- Rear wall and lid of a UV lamp's housing; it also hangs the lamp, about 2 kg, on a cross bar.
- Datum: middle of the lamp's underside; x right, y rearward, z up.
- Heat sink, rear face at y 31: M3 threads at x ±47.5 and ±142.5, z 7 and 36.
- Cross bar, front face at y 32.5: M4 threads at x ±40 and ±120, z 86.
- Front cover, fitted later from the front: inner faces at y -31 and x ±163.5, top at z 110.
- Fans blow through the housing from end to end, so gaps should be small.
- Our tumbler takes parts up to 300 mm. Hands touch the edges.
- Yearly need: 400.

The wall fills the 1.5 mm between heat sink and bar, so I use 1.5 mm sheet. Wall and lid are one piece with a single bend, which leaves no seam at the upper rear edge for the fans' air.

The piece is 325.8 long. That leaves 0.6 mm at each end and in front, so that the painted front cover slides over it and the leak stays small. The wall is 110 high.

Eight M3 holes take the heat sink, the heaviest piece, and four M4 holes take the bar. The 20 N of lamp is thus 5 N a screw downward. The weight also acts about 32.5 mm in front of the bar and tips the lamp about the bar's lower edge, 20 mm below the screws: 20 x 32.5 / 20 / 4 is about 8 N of pull a screw. Together that is about 9.5 N, which is little for an M4.

5052 bends well at an inside radius equal to its thickness. The blank is laser-cut with all its holes. At 326 mm it is too long for the tumbler, so all four edges of the blank and its corners are broken on the mill, on both faces, before bending and powder coating.

The part in OpenSCAD (millimetres):

```openscad
// Lamp back. Back and lid.

$fn = 96;
eps = 0.01;

CLEARANCE_3 = 3.4;
CLEARANCE_4 = 4.5;
LAMP = [330, 65, 110];
LAMP_T = 1.5;
LAMP_SCREWS = [for (x = [-142.5, -47.5, 47.5, 142.5], z = [7, 36]) [x, z]];
LAMP_HANGERS = [-120, -40, 40, 120];
LAMP_HANGER_Z = 86;

front = -LAMP[1] / 2;
rear = LAMP[1] / 2;

function arc(centre, r, from, to, steps = $fn / 4) =
    [for (i = [0 : steps])
        let (a = from + (to - from) * i / steps)
        centre + r * [cos(a), sin(a)]];

// The section of sheet that is folded from the back to the lid; the inside radius is t.
module folded(lip, rear, top, t) {
    bend = [rear - 2 * t, top - 2 * t];
    polygon(concat(
        [[rear, 0]],
        arc(bend, 2 * t, 0, 90),
        [[lip, top], [lip, top - t]],
        arc(bend, t, 90, 0),
        [[rear - t, 0]]
    ));
}

// A hole through the back, from the rear toward the front.
module clear(x, z, d) {
    translate([x, rear + eps, z])
        rotate([90, 0, 0])
            cylinder(d = d, h = LAMP_T + 2 * eps);
}

module cover() {
    difference() {
        rotate([90, 0, 90])
            linear_extrude(LAMP[0] - 2 * (LAMP_T + 0.6), center = true)
                folded(front + LAMP_T + 0.6, rear, LAMP[2], LAMP_T);
        for (p = LAMP_SCREWS)
            clear(p[0], p[1], CLEARANCE_3);
        for (x = LAMP_HANGERS)
            clear(x, LAMP_HANGER_Z, CLEARANCE_4);
    }
}

cover();
```
